Where a camera's tilt shaft leaves its dry drive housing, this part must keep out water at 2.25 MPa and keep the stainless shaft from touching the aluminium. The shaft is 9.97 mm across, turns ±90° at up to 5 rpm, and is carried by a separate bearing. Measured inward from the housing's outer face, the seat is a recess 23 mm across and 3 deep, then an 18 mm bore that ends at 22 mm, with a 1 mm lead-in at its mouth. A flat plate with a 12 mm hole is bolted over the outer face. Grease is allowed; 12 a year.

Acetal insulates, takes up little water and turns to a fine finish, so one turned sleeve can separate the metals and hold all the seals. Seat, bore and grooves are cut in one chucking and therefore run true to each other.

The sleeve fills the 22 mm depth. Its outside is 18.08 mm, a light press fit, and the 10.2 mm bore stays clear of the shaft. Two inner grooves, 12 and 17 mm from the face, hold 1.5 mm O-rings on the shaft. One outer groove at 7 mm seals against the housing. Setting it 5 mm away from the nearest inner groove keeps at least 2.7 mm of wall; in line, only 1.6 would remain.

Water pushes the sleeve inward with about 2.25 × π/4 × (18² − 10²) = 400 N. A flange, 22 mm across and 3 thick, takes this on the recess's floor, and the bolted plate shuts it in.

The part in build123d (millimetres):

```python
"""Seal bush. z = 0 is the housing's outer face, where the bolted plate shuts its flange in; inward is -z."""

from build123d import *

GROOVE_W = {1.5: 2, 2: 2.65, 3: 4.15}  # ISO 3601 radial grooves, by cord
SQUEEZE = 0.2
EDGE = 0.5
RIM = 0.3
TILT_SHAFT_D = 10
TILT_FLANGE = 6
TILT_SPIGOT = 16
LINER_D, LINER_ID, LINER_FLANGE_D, LINER_FLANGE_T = 18, 10.2, 22, 3  # acetal seal bush, so that the shaft meets no aluminium
LINER_SEAL_Z, TILT_SEAL_Z = -7, (-12, -17)  # its O-rings: one in the housing's bore, two on the shaft


def half(*corners):
    """Half section of a turned piece from corners (diameter, z) or (diameter, z, chamfer)."""
    spots = [Vector(c[0] / 2, c[1]) for c in corners]
    points = []
    for k, corner in enumerate(corners):
        beside = (spots[k - 1], spots[(k + 1) % len(spots)])
        points += [spots[k] + (other - spots[k]).normalized() * corner[2] for other in beside] if len(corner) > 2 else [spots[k]]
    with BuildSketch(Plane.XZ) as section:
        with BuildLine():
            Polyline(points, close=True)
        make_face()
    return section.sketch


def ring(inner, outer, z0, z1):
    return half((inner, z0), (outer, z0), (outer, z1), (inner, z1))


def groove_d(bore, cord):
    return round(bore - 2 * cord * (1 - SQUEEZE), 1)


def seal_grooves(bore, cord, *heights):
    for z in heights:
        revolve(ring(groove_d(bore, cord), bore + 1, z - GROOVE_W[cord] / 2, z + GROOVE_W[cord] / 2), Axis.Z, mode=Mode.SUBTRACT)


def shaft_grooves(shaft, cord, *heights):
    """For O-rings that stand still round a shaft or rod."""
    for z in heights:
        revolve(ring(shaft, shaft + 2 * cord * (1 - SQUEEZE), z - GROOVE_W[cord] / 2, z + GROOVE_W[cord] / 2), Axis.Z, mode=Mode.SUBTRACT)


outer, end = LINER_D + 0.08, -TILT_FLANGE - TILT_SPIGOT
with BuildPart() as liner:
    revolve(half((LINER_ID, end, RIM), (outer, end, EDGE), (outer, -LINER_FLANGE_T), (LINER_FLANGE_D, -LINER_FLANGE_T), (LINER_FLANGE_D, 0, RIM), (LINER_ID, 0, EDGE)), Axis.Z)
    seal_grooves(LINER_D, 1.5, LINER_SEAL_Z)
    shaft_grooves(TILT_SHAFT_D, 1.5, *TILT_SEAL_Z)

result = liner.part
```
